- Holds tool holders upright on the deck of a mobile robot while it drives.
- Holders: BT30, 31.75 mm at the top of the taper, resting on the underside of a 46 mm flange, 0.56 kg each. The ground tapers must not be marked.
- Places: three rows of five about the plate's centre, 68 mm apart in a row, rows 100 mm apart. The robot's gripper is taught to these.
- Supports: four hexagon pillars, 10 mm across flats, at x = ±160, y = ±50, each with an M6 screw with a nylon locking patch, and an 18 mm washer on top of the plate.
- Surroundings: a tray whose walls are about 365 × 325 mm apart at this height.
- Coolant drips from used tools.
- Number needed: 150 a year.

Steel or aluminium could mark a ground taper, so the plate is acetal, which is also indifferent to coolant. It is flat and cut by laser, so the hole pattern needs no tool.

Each hole is 32.2 mm. That gives the 31.75 mm shank 0.45 mm of freedom and still leaves a ledge of 6.9 mm under the flange, broken only by its two drive slots.

The plate measures 358 × 318 mm with corners of 25 mm. It stays 3 mm or more inside the tray's walls, which vary when they are formed.

Fifteen holders weigh 8.4 kg. Taken as a beam over the 320 mm between pillars, with the holes deducted, an 8 mm plate sags by about 1.3 mm. A 6 mm plate would sag more than twice as much.

The pillar holes are 7.5 mm for M6, so the plate can be centred and can swell a little. The washers spread the clamping force on the upper face of the soft material. Underneath, only about 42 mm² of each pillar's end bears round the hole. An M6 screw's usual 10 N m would press there with some 200 MPa, and acetal yields at about 65. The screws must therefore be tightened to only 1 N m beyond the drag of their patches, which gives about 20 MPa; the patches keep them from working loose.

CAD program (CadQuery, mm):

```python
"""Nest plate."""

import cadquery as cq

TRAY_W = 360
TRAY_L = 320
TRAY_R = 25
NEST_T = 8
NEST_PITCH = (68, 100)
NEST_D = 32.2
PILLARS = (160, 50)

result = (
    cq.Workplane("XY")
    .box(TRAY_W - 2, TRAY_L - 2, NEST_T, centered=(True, True, False))
    .edges("|Z")
    .fillet(TRAY_R)
    .cut(
        cq.Workplane("XY")
        .rarray(*NEST_PITCH, 5, 3)
        .circle(NEST_D / 2)
        .extrude(NEST_T)
    )
    .cut(
        cq.Workplane("XY")
        .rarray(2 * PILLARS[0], 2 * PILLARS[1], 2, 2)
        .circle(3.75)
        .extrude(NEST_T)
    )
)
```
